The pilot's camera of a spraying drone tilts under the nose on a small servo, 61 g in all. This bracket holds them. Datum is the rear of two screws in the flat underside of the nose cover; the second is 32 mm ahead, and both are tapping screws of 3.5 mm. The tilt axis runs across, 81 mm ahead and 32 mm down. The servo's mounting face looks to the left, 33 mm from the middle plane, with two M3 threads 7 mm before and behind the axis. The camera, 33 mm across, fills the middle and must see from 30° up to 60° down. A fairing screwed over the same two points is about 55 mm wide. Rotor vibration and spray act on it; 20,000 a year.

Two flat faces at a right angle, one on the cover and one on the servo, make this a blanked plate with a single bend. At 20,000 a year a compound die is soon paid for. 5052-H32 bends without cracking and, anodised, stands the spray.

The foot is 48 mm long and lies flat under the cover, with 4 mm holes for the two screws. The cheek drops outside the fairing and runs forward to the tilt axis, where its end is rounded at 11 mm round the servo's two 3.3 mm holes. It holds the camera from one side only, so nothing stands in the lens's view at any tilt.

The plate is 2.66 mm thick and bent round an inner radius of the same size. The load is small; thickness serves stiffness, since the camera hangs 49 mm ahead of the front screw. How far the picture shakes has to be tested in flight.

CAD program (OpenSCAD, mm):

```openscad
// Camera arm. x runs forward, y to the left and z up; the datum, the rear screw at the cover's underside, lies at (76, 0, -71).

$fn = 96;
eps = 0.01;

TILT_AT = [157, -103];
CAMERA_ARM_Y = 33;
CAMERA_ARM_T = 2.66;
FAIRING_SCREWS = [[76, 0], [108, 0]];

CHIN_Z = -71;
ARM_FOOT = [68, 116, -8];
ARM_CHEEK = [
    [ARM_FOOT[1], -80, 2],
    [TILT_AT[0] + 17, TILT_AT[1] + 7, 11],
    [TILT_AT[0] + 8, TILT_AT[1] - 16, 11],
    [ARM_FOOT[0], -86, 3]
];
SERVO_SCREWS = [[7, 0], [-7, 0]];

t = CAMERA_ARM_T;
x0 = ARM_FOOT[0];
x1 = ARM_FOOT[1];
edge = ARM_FOOT[2];
knee = CHIN_Z - 2 * t - 0.1;

function unit(v) = v / norm(v);
function xy(p) = [p[0], p[1]];

// The arc of radius r at corner b, between its neighbours a and c.
function corner_arc(a, b, c, r) =
    let (
        u = unit(a - b),
        v = unit(c - b),
        half = acos(u * v) / 2,
        centre = b + unit(u + v) * r / sin(half),
        start = b + u * r / tan(half) - centre,
        from = atan2(start[1], start[0]),
        sweep = (180 - 2 * half) * sign(cross(b - a, c - b)),
        steps = ceil($fn * abs(sweep) / 360)
    )
    [for (i = [0:steps])
        let (angle = from + sweep * i / steps)
        centre + r * [cos(angle), sin(angle)]];

// A polygon with corners [x, y] or [x, y, radius].
module outline(points) {
    n = len(points);
    polygon([
        for (k = [0:n - 1])
            let (p = points[k])
            each len(p) > 2
                ? corner_arc(xy(points[(k + n - 1) % n]), xy(p), xy(points[(k + 1) % n]), p[2])
                : [p]
    ]);
}

// An outline in x and z, extruded from y0 to y1.
module side_slab(points, y0, y1) {
    translate([0, y1, 0])
        rotate([90, 0, 0])
            linear_extrude(y1 - y0)
                outline(points);
}

module arm() {
    difference() {
        union() {
            translate([x0, 0, 0])
                rotate([90, 0, 90])
                    linear_extrude(x1 - x0)
                        outline([
                            [edge, CHIN_Z],
                            [CAMERA_ARM_Y + t, CHIN_Z, 2 * t],
                            [CAMERA_ARM_Y + t, knee],
                            [CAMERA_ARM_Y, knee],
                            [CAMERA_ARM_Y, CHIN_Z - t, t],
                            [edge, CHIN_Z - t]
                        ]);
            side_slab(concat([[x0, knee + eps], [x1, knee + eps]], ARM_CHEEK),
                      CAMERA_ARM_Y, CAMERA_ARM_Y + t);
        }

        for (p = FAIRING_SCREWS)
            translate([p[0], p[1], CHIN_Z - t - eps])
                cylinder(d = 4, h = t + 2 * eps);

        for (p = SERVO_SCREWS)
            translate([TILT_AT[0] + p[0], 50, TILT_AT[1]])
                rotate([90, 0, 0])
                    cylinder(d = 3.3, h = 50);
    }
}

arm();
```
